A servo motor turns a robot arm on its base through a 73-tooth gear of module 2, whose axis lies 95 mm from the motor's; we need 1,000 of the small driving gears a year, for a ratio near 3.3:1. Measured from the motor's face, the big gear's teeth lie between 44 and 58 mm, and the 22 mm shaft runs from a shoulder at 9 mm to its tip at 58 mm, with a 6 mm key, 36 mm long, centred at 34 mm and 13.5 mm high from the axis, and an M8 thread in its end for a washer of 28 mm. It runs in grease at up to 4,000 rpm, carries peaks of 22.5 N m both ways, and goes in through a 110 mm hole.

The centre distance fixes the teeth: 95 × 2 / 2 − 73 = 22, and 73 / 22 = 3.32. They are 16 mm wide, so they cover the other gear's 14 mm with 1 mm over at each end.

At 22.5 N m the tooth force is 22.5 / 0.022 = 1,020 N, or about 110 MPa at the tooth root. That is easy for case-hardened 16MnCr5; the hard case is there for wear at 4,000 rpm. The blank is turned, hobbed, broached and hardened, and the bore is then ground.

A hub of 35 mm reaches back to the shaft's shoulder. It is smaller than the 39 mm root circle, so the hob runs out freely over it. Over the keyway 3.7 mm of hub is left. The gear is 50 mm long and ends 1 mm beyond the shaft's tip, so the washer clamps the gear and not the shaft.

The model, in CadQuery:

```python
"""J1 pinion. Its toothed end is z = 0, 59 mm from the motor's face, and z rises toward the motor."""

import math
import cadquery as cq


def polar(radius, angle):
    return radius * math.cos(math.radians(angle)), radius * math.sin(math.radians(angle))


LEAD_IN = 0.5
SLIP = 0.04
SHAFT = 22
KEY = (6, 36)
J1_MODULE = 2
PINION_TEETH = 22
BACKLASH = 0.1
PINION_FACE = 16
PINION_LONG = 50
PINION_HUB = 35


def tooth_gap(module, teeth, high, backlash=BACKLASH):
    """The room between two 20 degree involute teeth, on the x axis."""
    pitch_r, angle = module * teeth / 2, math.radians(20)
    base_r, root_r, top_r = pitch_r * math.cos(angle), pitch_r - 1.25 * module, pitch_r + 1.2 * module

    def flank(r):
        roll = math.acos(min(base_r / r, 1))
        return polar(r, math.degrees((math.pi * module / 2 + backlash) / (2 * pitch_r) + math.tan(roll) - roll - math.tan(angle) + angle))

    upper = [flank(root_r + (top_r - root_r) * k / 5) for k in range(6)]
    lower = [(u, -v) for u, v in reversed(upper)]
    return (
        cq.Workplane("XY")
        .moveTo(*upper[0])
        .spline(upper[1:], includeCurrent=True)
        .lineTo(*lower[0])
        .spline(lower[1:], includeCurrent=True)
        .close()
        .extrude(high)
    )


PINION_R = J1_MODULE * (PINION_TEETH + 2) / 2
keyway_top = SHAFT / 2 + KEY[0] / 2 - 0.2

blank = (
    cq.Workplane("XZ")
    .polyline([
        (PINION_R, 0),
        (PINION_R, PINION_FACE),
        (PINION_HUB / 2, PINION_FACE),
        (PINION_HUB / 2, PINION_LONG - LEAD_IN),
        (PINION_HUB / 2 - LEAD_IN, PINION_LONG),
        (SHAFT / 2 + LEAD_IN, PINION_LONG),
        (SHAFT / 2, PINION_LONG - LEAD_IN),
        (SHAFT / 2, 0),
    ])
    .close()
    .revolve(360, (0, 0, 0), (0, 1, 0))
)

gap = tooth_gap(J1_MODULE, PINION_TEETH, PINION_FACE).val()
gaps = (
    cq.Workplane("XY")
    .polarArray(0, 0, 360, PINION_TEETH)
    .eachpoint(lambda loc: gap.moved(loc))
)

# The DIN 6885 keyway, toward +x.
keyway = cq.Workplane("XY").box(keyway_top, KEY[0] + SLIP, PINION_LONG, centered=(False, True, False))

result = blank.cut(gaps).cut(keyway)
```
